- Seals two cables where they leave a motor's die-cast end shield, to IP54, and helps to hold them.
- Opening: a notch in the shield's wall, 19 mm wide and 11.5 mm deep, corners R3, sides with 3° of draft. The wall is 3.0 mm thick at the notch's mouth and 3.4 mm at its bottom.
- The flat end of the steel stator stack closes the mouth when the motor is bolted together.
- Cables: 6.2 mm and 4.2 mm across, 9.2 mm apart, both 6.5 mm from the stack. Their sheaths will be bonded in.
- Case up to about 90 °C, with traces of oil and grease.
- The cables are threaded through before the shield goes on.
- 3,000 a year.

Oil, grease and 90 °C suit NBR, pressed in a mould that parts across the groove; a slide forms the two cable holes.

The body follows the notch but is 0.3 mm larger on every side, including the one toward the stack. Bolting the motor together therefore squeezes it against shield and stack, and shut round the cables, without a clamp. The holes are 5.6 and 3.6 mm, each 0.6 mm smaller than its cable, for the same reason.

A lip on each side of the wall keeps it from being pulled out. The groove between them is 3.1 mm, close to the wall's mean thickness. The inner lip is 0.8 mm thick, the outer one 1.2 mm. Both end level with the body on the stack side, so the shield slides over the groove.

Outside, an 18 x 9 mm boot adds 3 mm of length, which gives the bond more sheath to hold.

The model, in CadQuery:

```python
"""Grommet. Drawn free. Its groove takes the rear shield's wall on three sides, and the stack presses it shut on the leads."""

import math
import cadquery as cq

EDGE = 0.2  # sets the outer lip in from the 60 mm frame, as the shield's outside has draft
FRAME = 60
REGISTER_H = 0.9
INNER_DRAFT = 3
CAST_STOCK = 0.5
ROOM_X = 54
NOTCH_W, NOTCH_H, NOTCH_R, GROMMET_LIP, INNER_LIP_T = 19, 11.5, 3, 1.2, 0.8
SQUEEZE = 0.3  # on every side of the grommet and round each lead: 12 to 25 % of its webs
BOOT_W, BOOT_H, BOOT_L = 18, 9, 3  # lengthens the grommet's grip on the sheaths
PHASE_D, PHASE_Y, SENSOR_D, SENSOR_Y, LEAD_Z = 6.2, 4.2, 4.2, -5, 6.5


def notch_outline(grown=0):
    """The grommet's seat, seen from outside: a U with draft, open toward the stack."""
    start = -REGISTER_H - CAST_STOCK
    top = NOTCH_H + grown
    bottom_x = NOTCH_W / 2 + grown
    top_x = bottom_x - (top - start) * math.tan(math.radians(INNER_DRAFT))
    return (
        cq.Sketch()
        .polygon([(-bottom_x, start), (bottom_x, start), (top_x, top), (-top_x, top), (-bottom_x, start)])
        .vertices(">Y")
        .fillet(NOTCH_R + grown)
    )


inside, outside = ROOM_X / 2 - NOTCH_H / 2 * math.tan(math.radians(INNER_DRAFT)), FRAME / 2 - EDGE
web = cq.Workplane("YZ", origin=(inside, 0, 0)).placeSketch(notch_outline(SQUEEZE)).extrude(outside - inside)
inner_lip = cq.Workplane("YZ", origin=(inside, 0, 0)).placeSketch(notch_outline(GROMMET_LIP)).extrude(-INNER_LIP_T)
outer_lip = cq.Workplane("YZ", origin=(outside, 0, 0)).placeSketch(notch_outline(GROMMET_LIP)).extrude(GROMMET_LIP)
above_stack = cq.Workplane("XY", origin=(outside, 0, -SQUEEZE)).box(FRAME, FRAME, FRAME, centered=(True, True, False))
boot = (
    cq.Workplane("YZ", origin=(outside + GROMMET_LIP, 0, LEAD_Z))
    .slot2D(BOOT_W, BOOT_H)
    .extrude(BOOT_L)
)

grommet = web.union(inner_lip).union(outer_lip).intersect(above_stack).union(boot)
for y, d in ((PHASE_Y, PHASE_D), (SENSOR_Y, SENSOR_D)):
    grommet = grommet.faces(">X").workplane(origin=(0, y, LEAD_Z)).hole(d - 2 * SQUEEZE)

result = grommet
```
